Job: hold the upper ends of two blade pivots on a folding drone propeller, whose lower ends are held by a hub.

Positions are from the rotor's axis:
- Blade pivots: M5 screws from above at x = +21 and x = -21 mm, each clamping a steel sleeve of 8 mm diameter under this part.
- Blade roots: 24 mm across, turning under it.
- Four M3 cap screws, heads 5.5 mm across, fix the hub to the motor. They lie on a 23 mm circle at 45 degrees to x and must go in and out with the propeller fully assembled.
- The hub's 10 mm centre bore must stay open for a balancing arbor.

At full speed each blade pulls outward with 1.8 kN, half of it at this end. The part spins at 4,300 rpm in spray. Nothing limits the room above. The maker needs 400 a year.

Each pivot pulls this plate outward with 0.9 kN, and the two pulls oppose each other, so the part is a flat tie. I cut it by laser from 3 mm sheet in 7075 and anodise it.

The outline is a 66 x 24 mm slot shape, as wide as the blade roots, with a 40 mm disc in the middle. The disc makes up for the metal lost to the openings there. Fillets of 5.5 mm join the two.

The narrowest section is at the pivots: 24 less the 5.3 mm hole, times 3 mm, is 56 mm². It carries 0.9 kN at 16 MPa. The thickness also gives the M5 heads a stiff seat.

Four 6.5 mm holes pass the 5.5 mm screw heads and their key. The hole over the hub's 10 mm bore is 11 mm: in its 5.3 mm holes the plate can sit 0.15 mm off centre on the M5 screws, and the edge of a 10 mm hole would then stand in the arbor's way. The larger hole still leaves 2.7 mm of metal beside the screw holes. The propeller can then be balanced complete and changed as one unit.

The part in FreeCAD (millimetres):

```python
"""Hub plate. Open over the hub screws and the pilot, so the propeller is balanced and fitted as a unit."""

import math
import FreeCAD as App
import Part
from FreeCAD import Vector

CORNERS = (45, 135, 225, 315)
POCKET_R = 5.5
PROP_PCD = 23
PROP_PILOT_D = 10
ARBOR_HOLE_D = PROP_PILOT_D + 1  # clears the balancing arbor even when the plate sits off centre on its screws
HUB_L = 66
HUB_W = 24
HUB_D = 40
HUB_PLATE_T = 3
BLADE_BOLT_R = 21
HUB_ACCESS_D = 6.5  # the hub screws and their key pass the plate


def sin(a):
    return math.sin(math.radians(a))


def cos(a):
    return math.cos(math.radians(a))


def turned(point, angle, about=(0, 0)):
    return (about[0] + point[0] * cos(angle) - point[1] * sin(angle), about[1] + point[0] * sin(angle) + point[1] * cos(angle))


def ring_of(diameter):
    return [turned((diameter / 2, 0), a) for a in CORNERS]


BLADE_BOLTS = [(BLADE_BOLT_R, 0), (-BLADE_BOLT_R, 0)]


def hub_outline():
    r = HUB_D / 2
    y = HUB_W / 2
    x = math.sqrt(r**2 - y**2)
    end = HUB_L / 2 - y
    edges = [
        Part.Arc(Vector(x, y, 0), Vector(0, r, 0), Vector(-x, y, 0)),
        Part.LineSegment(Vector(-x, y, 0), Vector(-end, y, 0)),
        Part.Arc(Vector(-end, y, 0), Vector(-HUB_L / 2, 0, 0), Vector(-end, -y, 0)),
        Part.LineSegment(Vector(-end, -y, 0), Vector(-x, -y, 0)),
        Part.Arc(Vector(-x, -y, 0), Vector(0, -r, 0), Vector(x, -y, 0)),
        Part.LineSegment(Vector(x, -y, 0), Vector(end, -y, 0)),
        Part.Arc(Vector(end, -y, 0), Vector(HUB_L / 2, 0, 0), Vector(end, y, 0)),
        Part.LineSegment(Vector(end, y, 0), Vector(x, y, 0)),
    ]
    return Part.Face(Part.Wire([e.toShape() for e in edges]))


def hole(diameter, point=(0, 0)):
    return Part.makeCylinder(diameter / 2, HUB_PLATE_T + 2, Vector(point[0], point[1], -1))


outline = hub_outline()
plate = outline.extrude(Vector(0, 0, HUB_PLATE_T))
pockets = [e for e in plate.Edges if abs(math.hypot(e.CenterOfMass.x, e.CenterOfMass.y) - HUB_D / 2) < 0.01]
plate = plate.makeFillet(POCKET_R, pockets)

holes = [hole(ARBOR_HOLE_D)]
holes += [hole(HUB_ACCESS_D, p) for p in ring_of(PROP_PCD)]
holes += [hole(5.3, p) for p in BLADE_BOLTS]
for h in holes:
    plate = plate.cut(h)

result = plate
Part.show(result)
```
